Please design the housing for the pivot bearings of a powered swing arm. The same part serves both ends of the axle, so 600 a year.

Datum: the machined outer face of the leg's head plate, outward positive. The plate is 7.5 mm thick there, with a 90 mm bore, a machined spot of 113 mm and four M6 threads on a 51 mm radius. The bearing, 50 x 80 x 16, sits from -5.5 to +10.5.

On the right it must be located by a 1 mm ring on each side. On the left it must float 1 mm each way. The axle's 88 mm flange turns at -11.5, and a lever turns at +18.5.

The radial load reaches about 9.6 kN, and the arm swings slowly through 83°. Housing and bearing go in from outside, after the axle is in place.

Both ends can share one part if the seat is 18 mm long for a 16 mm bearing. Two 1 mm rings fill it on the right, and without them the left bearing floats.

The housing is turned from 6061-T6. 9.6 kN over 80 x 16 mm presses only 7.5 MPa on the seat, so steel would add weight for nothing. Seat and circlip groove are cut in one chucking and run true to each other.

A spigot of just under 90 mm carries the load into the head plate at about 14 MPa, so the screws only clamp. They go through an 8.5 mm flange, 112 mm across to fit the machined spot. That leaves just 1.7 mm outside each hole, which is acceptable because no radial load passes there.

A lip at the inner end and a circlip at the outer one hold the bearing. The part ends 2 mm short of the axle's flange and 1 mm short of the lever.

CAD program (build123d, mm):

```python
"""Bearing housing. z is the distance from the product's middle."""

import math
from build123d import *

HEAD_FACED = 7.5
HEAD_X = 228  # inner face of the head plate
PIVOT_BEARING, PIVOT_BEARING_X, PIVOT_FLOAT = (50, 80, 16), 230, 1  # 6010; the left one floats, two rings locate the right one
HOUSING_D, HOUSING_FLANGE, HOUSING_SCREWS, HOUSING_BACK, HOUSING_TO = 90, 112, 51, 244, 253
CLEAR = {3: 3.4, 4: 4.5, 5: 5.5, 6: 6.6, 8: 9, 10: 11}
BELOW = (Align.CENTER, Align.CENTER, Align.MAX)


def sin(angle):
    return math.sin(math.radians(angle))


def cos(angle):
    return math.cos(math.radians(angle))


def polar(r, angle, centre=(0, 0)):
    return (centre[0] + r * cos(angle), centre[1] + r * sin(angle))


def ring(r, count, start=0, centre=(0, 0)):
    return [polar(r, start + 360 * k / count, centre) for k in range(count)]


def drill(face, points, d, depth):
    """Holes into a face, against its normal."""
    with Locations(face), Locations(*points):
        Cylinder(d / 2, depth, align=BELOW, mode=Mode.SUBTRACT)


def turned(*points, mode=Mode.ADD):
    """A half section of radii and heights, revolved about z."""
    with BuildSketch(Plane.XZ) as half:
        Polygon(*points, align=None)
    revolve(half.sketch, Axis.Z, mode=mode)


HOUSING_SEAT = (PIVOT_BEARING_X - PIVOT_FLOAT, PIVOT_BEARING_X + PIVOT_BEARING[2] + PIVOT_FLOAT)
HOUSING_FACE = HEAD_X + HEAD_FACED

seat, r, (floor, clip), face = PIVOT_BEARING[1] / 2, HOUSING_D / 2 - 0.02, HOUSING_SEAT, HOUSING_FACE
with BuildPart() as housing:
    turned((36.5, floor - 3), (r - 1, floor - 3), (r, floor - 2), (r, face), (HOUSING_FLANGE / 2, face), (HOUSING_FLANGE / 2, HOUSING_BACK), (r, HOUSING_BACK), (r, HOUSING_TO),
           (seat + 0.5, HOUSING_TO), (seat, HOUSING_TO - 0.5), (seat, clip + 2.65), (41.75, clip + 2.65), (41.75, clip), (seat, clip), (seat, floor), (36.5, floor))
    drill(Pos(0, 0, HOUSING_BACK), ring(HOUSING_SCREWS, 4, 45), CLEAR[6], HOUSING_BACK - face)

result = housing.part
```
